- Closes the outer bearing of a 900 kW alternator, keeps its grease in, and carries the fixed half of a small pilot generator.
- Datum: the end face of the bearing bracket; distances count outward. The bracket's bore is 215.04 mm, with four M10 threads on 255 mm.
- The bearing's outer ring ends at -8 mm and must be free to move 3 mm outward.
- A lock nut 130 mm across reaches to 10 mm. From 16 to 55 mm the shaft is 60 mm thick.
- Pilot generator: a wound core, 190.06 mm outside and 40 mm long, from 68 to 108 mm. Its end turns reach from 46 to 130 mm, up to 168 mm across. The magnet inside it leaves a 1 mm air gap.
- It gives 95 V and 5.5 A at 1,800 rpm, a torque of 2.8 N·m.
- Needed: a grease nipple M8, a cable gland M16, and a seat for a screwed end cover.
- 60 a year.

The 1 mm air gap rules this part: the core's seat must run true with the bearing. So one iron casting joins that seat to a centring spigot, and the spigot and shaft bore are turned in one setting; then the cap is turned round and clocked true on that bore for the core seat. The spigot is 214.9 mm in a bore of 215.04, at most 0.07 mm off centre. Loads are small, and 60 a year suit a sand mould with a single core.

- **5 mm spigot.** It ends 3 mm short of the bearing, which leaves the float.
- **Inner wall, 12 mm thick,** from 30 to 42 mm. Its 61 mm bore runs 0.5 mm from the shaft and holds the grease back from the winding. The chamber before it clears the lock nut.
- **Outer room.** A shoulder at 68 mm stops the core; the end turns behind it have 4 mm to the wall and round their outside.
- **Outer end at 135 mm,** 5 mm beyond the end turns. The 17 mm rim there takes three M5 threads for the cover.
- **A flat** is sunk for the gland, which couldn't seal on the round barrel.

CAD program (FreeCAD, mm):

```python
"""Bearing cap. It leaves the bearing its end float, and houses the pilot generator behind a wall that keeps the grease in.

The cap's x = 0 is the bracket's end face, and outward is -x. SHAFT, PILOT_X, LOCK_NUT_X and BRACKET_END count from the engine's flywheel housing instead.
"""

import FreeCAD as App
import Part
from FreeCAD import Vector
from math import cos, radians, sin, tan

CLEAR = {4: 4.5, 5: 5.5, 6: 6.6, 8: 9, 10: 11, 12: 13.5, 16: 17.5, 20: 22}
SHAFT = [(0, 130), (-120, 140), (-230, 170), (-440, 150), (-1200, 130), (-1330, 120), (-1495, 100), (-1566, 60), (-1605, 45), (-1660, 0)]  # each step: start, diameter
SPIGOT_PLAY = 0.1
LEAD_IN = 2
PILOT_X = -1638
PILOT_L = 40
PILOT_D = 190
PILOT_ENDS_R = 84
BEARING_6320 = (100, 215, 47)
LOCK_NUT_X, BEARING_FLOAT = SHAFT[6][0] - BEARING_6320[2], 3  # each way: for the stack of lengths, the crank's end play and the warm shaft
BRACKET_END = -1550
CAP_PCD = 255


def circle_of(d, n, start=0):
    return [(d / 2 * cos(radians(start + 360 * k / n)), d / 2 * sin(radians(start + 360 * k / n))) for k in range(n)]


def face_of(outline):
    """A face from corners (u, v) or (u, v, radius), the last of them sharp."""
    points = [Vector(p[0], p[1], 0) for p in outline]
    edges, last = [], points[-1]
    for i, p in enumerate(points):
        if len(outline[i]) < 3:
            edges.append(Part.LineSegment(last, p).toShape())
            last = p
            continue
        r = outline[i][2]
        a = (points[i - 1] - p).normalize()
        b = (points[i + 1] - p).normalize()
        half = a.getAngle(b) / 2
        start, end = p + a * (r / tan(half)), p + b * (r / tan(half))
        middle = p + (a + b).normalize() * (r / sin(half) - r)
        edges.append(Part.LineSegment(last, start).toShape())
        edges.append(Part.Arc(start, middle, end).toShape())
        last = end
    return Part.Face(Part.Wire(edges))


def holes(d, start, end, at):
    return [Part.makeCylinder(d / 2, end - start, Vector(start, y, z), Vector(1, 0, 0)) for y, z in at]


def turned(profile):
    """Revolves corners (place along the axis, radius)."""
    return face_of(profile).revolve(Vector(0, 0, 0), Vector(1, 0, 0), 360)


def spigot(face, d, length, play=SPIGOT_PLAY):
    """A centring lip on a flange's face, from its root to its lead-in."""
    r, tip = (d - play) / 2, face + length
    return [(face, r), (tip - length / abs(length), r), (tip, r - 1)]


CAP_T, CAP_NOSE, CAP_R, CAP_END = 12, LOCK_NUT_X - BEARING_FLOAT - BRACKET_END, 112, -135
CAP_WALL = (-30, -42)
CAP_SEAL_R = (SHAFT[7][1] + 1) / 2
PILOT_STOP = PILOT_X + PILOT_L / 2 - BRACKET_END
CAP_OUTSIDE = [(CAP_END, CAP_R), (-CAP_T, CAP_R, 3), (-CAP_T, 145), (0, 145), *spigot(0, BEARING_6320[1], CAP_NOSE)]
CAP_CHAMBER = [(CAP_NOSE, 95), (CAP_WALL[0], 92, 8)]
CAP_ROOM = [(CAP_WALL[0], CAP_SEAL_R), (CAP_WALL[1], CAP_SEAL_R), (CAP_WALL[1], PILOT_ENDS_R + 4, 2), (PILOT_STOP, PILOT_ENDS_R + 4), (PILOT_STOP, PILOT_D / 2),
            (CAP_END + LEAD_IN, PILOT_D / 2), (CAP_END, PILOT_D / 2 + 1)]
PILOT_SCREWS = circle_of(CAP_R + PILOT_D / 2, 3, 90)
GREASE_SEAT = App.Placement(Vector(-22, 0, CAP_R), App.Rotation())
GLAND_SEAT = App.Placement(Vector(0, 0, 0), App.Rotation(Vector(1, 0, 0), 30)) * App.Placement(Vector(-55, 0, CAP_R - 1), App.Rotation())

cap = turned([*CAP_OUTSIDE, *CAP_CHAMBER, *CAP_ROOM])
for hole in holes(CLEAR[10], -CAP_T, 0, circle_of(CAP_PCD, 4, 45)) + holes(5, CAP_END, CAP_END + 15, PILOT_SCREWS):
    cap = cap.cut(hole)
cap = cap.cut(Part.makeCylinder(4, 24 + 1, Vector(0, 0, -24)).transformed(GREASE_SEAT.toMatrix()))
cap = cap.cut(Part.makeCylinder(8, 26 + 1, Vector(0, 0, -26)).transformed(GLAND_SEAT.toMatrix()))
cap = cap.cut(Part.makeCylinder(13, 2).transformed(GLAND_SEAT.toMatrix()))

result = cap
Part.show(result)
```
